At each end of a toy's row of three AA cells, a contact joins the cell to a soldered lead. One piece should serve both ends: at plus it meets the cell's nub, at minus it carries a soldered coil spring, 4.5 mm inside, that presses with about 5.5 N. Taking the cell's axis as datum, the contact lies flat on the end wall of a trough of 7.4 mm radius, open to the front. A slot 4.2 mm wide leads out through the trough's rear wall, centred 3 mm to one side; there the wall's outer face is 8.3 mm behind the axis. Behind that wall a wire, 0.9 mm over its insulation, is soldered on at minus, and a fuse's 0.5 mm lead at plus. Current is 0.3 A, and 0.8 A for a moment. Cells may leak. The contact must not turn or fall out when cells are changed. 400,000 a year.

At 400,000 a year this is a job for a progressive die: 0.5 mm steel strip, which solders well, nickel plated against leaking cells.

A 10 mm disc lies on the end wall. In its middle a pip, 4.2 mm across at its foot and 3 mm at its top, is pressed up by 0.6 mm. It meets the nub at one end of the row and centres the spring at the other, so one tool makes both contacts.

A tang 4 mm wide leaves the disc 3 mm off centre and passes through the slot. It is bent over by 90° from 8.4 mm behind the axis, just clear of the wall's outer face, and that locks the contact in. The bend has an inner radius of 0.5 mm, equal to the thickness, which soft steel takes without cracking. The tang's end has a 1.4 mm hole for the lead.

One tang alone would let the disc tilt and twist. So I add a heel beside it, rounded to 7 mm, which stands in the 7.4 mm trough.

CAD program (CadQuery, mm):

```python
"""End contact."""

import math
import cadquery as cq

TROUGH = 7.4
CONTACT_T, CONTACT_D, PIP_D, PIP_H = 0.5, 10, 3, 0.6
CONTACT_HEEL = TROUGH - 0.4  # radius of the edge by which an end contact stands in its trough
TANG_W, TANG_TAIL, TANG_HOLE, TANG_HOLE_IN = 4, 4.75, 1.4, 1.6
TANG_BEND, TANG_OFF = 8.4, 3  # behind and beside a cell's axis
BEND_L = math.pi / 2 * 1.5 * CONTACT_T


def contact_plate():
    """The flat part, about the cell's axis, up to the bend of its tang along +x."""
    r, side = CONTACT_D / 2, -TANG_OFF + TANG_W / 2
    heel_side = (math.sqrt(CONTACT_HEEL**2 - side**2), side)
    heel_top = (math.sqrt(CONTACT_HEEL**2 - r**2), r)
    plate = (
        cq.Workplane("XY")
        .moveTo(0, -r)
        .lineTo(TANG_BEND, -r)
        .lineTo(TANG_BEND, side)
        .lineTo(*heel_side)
        .threePointArc((CONTACT_HEEL, 0), heel_top)
        .lineTo(0, r)
        .threePointArc((-r, 0), (0, -r))
        .close()
        .extrude(CONTACT_T)
    )
    plate = plate.edges("|Z").edges(cq.selectors.NearestToPointSelector((*heel_top, CONTACT_T / 2))).fillet(1)
    plate = plate.edges("|Z").edges(cq.selectors.NearestToPointSelector((*heel_side, CONTACT_T / 2))).fillet(0.6)

    # a pip meets the cell's nub, or centres the spring
    pip = cq.Workplane(obj=cq.Solid.makeCone(PIP_D / 2 + PIP_H, PIP_D / 2, PIP_H))
    return plate.union(pip.translate((0, 0, CONTACT_T))).cut(pip)


def contact_tang():
    """The tang, bent over behind the bay."""
    inner, outer = CONTACT_T, 2 * CONTACT_T
    top = outer + TANG_TAIL - BEND_L
    s = math.sqrt(0.5)
    return (
        cq.Workplane("XZ", origin=(TANG_BEND, -TANG_OFF + TANG_W / 2, 0))
        .moveTo(0, 0)
        .threePointArc((outer * s, outer - outer * s), (outer, outer))
        .lineTo(outer, top)
        .lineTo(inner, top)
        .lineTo(inner, outer)
        .threePointArc((inner * s, outer - inner * s), (0, CONTACT_T))
        .close()
        .extrude(TANG_W)
        .edges("|X and >Z")
        .fillet(0.6)
        .cut(
            cq.Workplane("YZ", origin=(TANG_BEND, -TANG_OFF, top - TANG_HOLE_IN))
            .circle(TANG_HOLE / 2)  # for the wire
            .extrude(3 * CONTACT_T)
        )
    )


result = contact_plate().union(contact_tang())
```
